- First plate of a gripper arm: it bolts to a tool changer and carries a beam above it.
- Origin: the changer's axis on its front face; y across, z up (mm).
- Changer: four M8 threads at (±28, ±40), two Ø8 pins at (±40, 0); the one at y −40 has a diamond head, which gives along y.
- Beam: a flat plate 116 wide, its underside at z 122, its rear edge flush with the changer's face. Two M6 screws come down at y ±25 and two Ø6 pins at y ±42, all 7.5 in front of that face.
- Two gussets under the beam stand against the front: one M6 screw each, from behind, at (±50, 98).
- Load: 350 N, any direction, 210 in front of the changer.
- The gripper must return to its place after a rebuild.
- A thousand a year; coolant mist.

All the joints lie on two flat faces and one edge, so this is a plain plate, 116 × 177 mm, laser-cut from 6061-T6. Aluminium keeps it light at the far end of the arm.

The edge sets the thickness. At 15 mm, the M6 threads and Ø6 pin holes in the top edge keep 4.5 mm of metal on each side. Strength then follows: 350 N at 210 mm makes 73 N m, which at the upper row of M8 holes gives about 20 MPa, even without help from the gussets.

Laser-cut edges are neither flat nor square enough to seat a beam. So the top edge is milled, and its threads and pin holes are made in the same setting. The Ø8 holes for the changer's pins are reamed in a jig. Pins, not screws, then decide where the gripper stands after a rebuild. Anodising protects the plate. The pin holes are plugged for it, as a layer of 15 µm would narrow them by about as much, and the pins would jam.

The model, in CadQuery:

```python
"""Tool upright. The origin is the brief's, but x runs across (the brief's y), y up (its z) and z forward from the changer."""

import cadquery as cq


def corners(x, y):
    return [(x, y), (-x, y), (-x, -y), (x, -y)]


PITCH = {3: 0.5, 4: 0.7, 5: 0.8, 6: 1, 8: 1.25, 10: 1.5, 12: 1.75, 20: 2.5}
CLEARANCE = {3: 3.4, 4: 4.5, 5: 5.5, 6: 6.6, 8: 9, 10: 11, 12: 13.5, 20: 22}

SMALL_PIN = (6, 16)
TOOL_PIN = (8, 20)
BRACKET_T = 15
BRACKET_HALF = 58
UPRIGHT_Z = (-55, 122)
UPRIGHT_BOLTS = corners(28, 40)
UPRIGHT_PINS = [(40, 0), (-40, 0)]
BEAM_PINS_Y = (-42, 42)
BEAM_BOLTS_Y = (-25, 25)
GUSSET_BOLTS = [(y, 98) for y in (-50, 50)]

BEAM_BOLT = 6
BEAM_THREAD = 19

UPRIGHT_EDGE = cq.Workplane("XZ", origin=(0, UPRIGHT_Z[1], BRACKET_T / 2))

plate = (
    cq.Workplane("XY")
    .center(0, sum(UPRIGHT_Z) / 2)
    .rect(2 * BRACKET_HALF, UPRIGHT_Z[1] - UPRIGHT_Z[0])
    .extrude(BRACKET_T)
    .edges("|Z and <Y")
    .fillet(1)
)

# changer screws, gusset screws and changer pins
plate = (
    plate.copyWorkplane(cq.Workplane("XY", origin=(0, 0, BRACKET_T)))
    .pushPoints(UPRIGHT_BOLTS)
    .circle(CLEARANCE[8] / 2)
    .cutBlind(-BRACKET_T)
    .pushPoints(GUSSET_BOLTS)
    .circle(CLEARANCE[6] / 2)
    .cutBlind(-BRACKET_T)
    .pushPoints(UPRIGHT_PINS)
    .circle(TOOL_PIN[0] / 2)
    .cutBlind(-BRACKET_T)
)

# beam screws and beam pins. Threads are plain, at their major diameter.
result = (
    plate.copyWorkplane(UPRIGHT_EDGE)
    .pushPoints([(y, 0) for y in BEAM_BOLTS_Y])
    .circle((BEAM_BOLT - PITCH[BEAM_BOLT]) / 2)
    .cutBlind(BEAM_THREAD + 2 * PITCH[BEAM_BOLT])
    .pushPoints([(y, 0) for y in BEAM_BOLTS_Y])
    .circle(BEAM_BOLT / 2)
    .cutBlind(BEAM_THREAD)
    .pushPoints([(y, 0) for y in BEAM_PINS_Y])
    .circle(SMALL_PIN[0] / 2)
    .cutBlind(SMALL_PIN[1] / 2)
)
```
